Under each motor pod of a drone sits a strip of white lamps, which needs a clear cover that also holds the lamp board up. Datum: pod axis, z = 0 at the motor's mounting face, z up.

- Pod opening: 58.2 mm across, lower edge at z −17.5 mm. Nothing may hang below it.
- Lamp board: 16 × 49 × 1.2 mm, lying along y, underside at z −8.7 mm. It rests upward against spacers and has 3.2 mm holes at y ±20.5 mm.
- Thread for fixings: M2.5 in a metal plate, z −2.5 to 0 mm, at the same two places. Screws are 16 mm long with heads 4.7 mm across and 1.4 mm high.
- Water that enters the pod must be able to leave.
- Spray and stones from landing sites; −10 to 40 °C.
- 480 pieces a year.

The cover and the clamp for the board become one piece: a clear disc with two posts. Printing it in clear resin needs no mould, and 480 a year is a modest number for that. It prints with its outer face down, so the posts rise without supports.

The disc is 57.4 mm across and 1.2 mm thick, flush with the pod's edge. The 0.4 mm gap all round lets it go in freely, but doesn't let water out: surface tension can hold 2 × 0.072 / (1,000 × 9.81 × 0.0004) = 0.037 m of water in it, and the lamp board is only 8.8 mm above the outer face. So the disc has two 5 mm drain holes at x ±24 mm, y 0, which hold back no more than 4 × 0.072 / (1,000 × 9.81 × 0.005) = 0.006 m, short of the board. They lie 13.5 mm to the side of the board, so grit thrown straight up through them misses it.

The posts are 6.5 mm thick and end at z −8.7, where they press the board against its spacers. Each has a 2.9 mm hole. The screw head sits in a recess 1.9 mm deep, so it stays 0.5 mm inside the outer face. With its seat at z −15.6, a 16 mm screw reaches z 0.4 and fills the plate's thread.

The recess would cut the post off from the disc, so a 9.5 mm collar surrounds it and reaches 1.5 mm past the head's seat, where it joins the post.

CAD program (CadQuery, mm):

```python
"""Lens. Closes the pod from below and clamps the light board"""

import cadquery as cq

POD_BOTTOM = -17.5
PLATE_T = 2.5
LIGHT, LIGHT_SCREW, LIGHT_GAP, LENS_D, LENS_T = (16, 49, 1.2), 20.5, 5, 57.4, 1.2
LIGHT_Z = -PLATE_T - LIGHT_GAP
LENS_SEAT = -15.6
DRAIN_D, DRAIN_X = 5, 24  # wide enough that surface tension can't hold water up to the board

screws = [(0, LIGHT_SCREW), (0, -LIGHT_SCREW)]

lens = (
    cq.Workplane("XY", origin=(0, 0, POD_BOTTOM))
    .circle(LENS_D / 2)
    .extrude(LENS_T)
    .pushPoints(screws)
    .circle(9.5 / 2)
    .extrude(LENS_SEAT + 1.5 - POD_BOTTOM)
    .pushPoints(screws)
    .circle(6.5 / 2)
    .extrude(LIGHT_Z - LIGHT[2] - POD_BOTTOM)
    .faces("<Z")
    .workplane()
    .pushPoints(screws)
    .cboreHole(2.9, 6.5, LENS_SEAT - POD_BOTTOM)
    .pushPoints([(DRAIN_X, 0), (-DRAIN_X, 0)])
    .hole(DRAIN_D)
)

result = lens
```
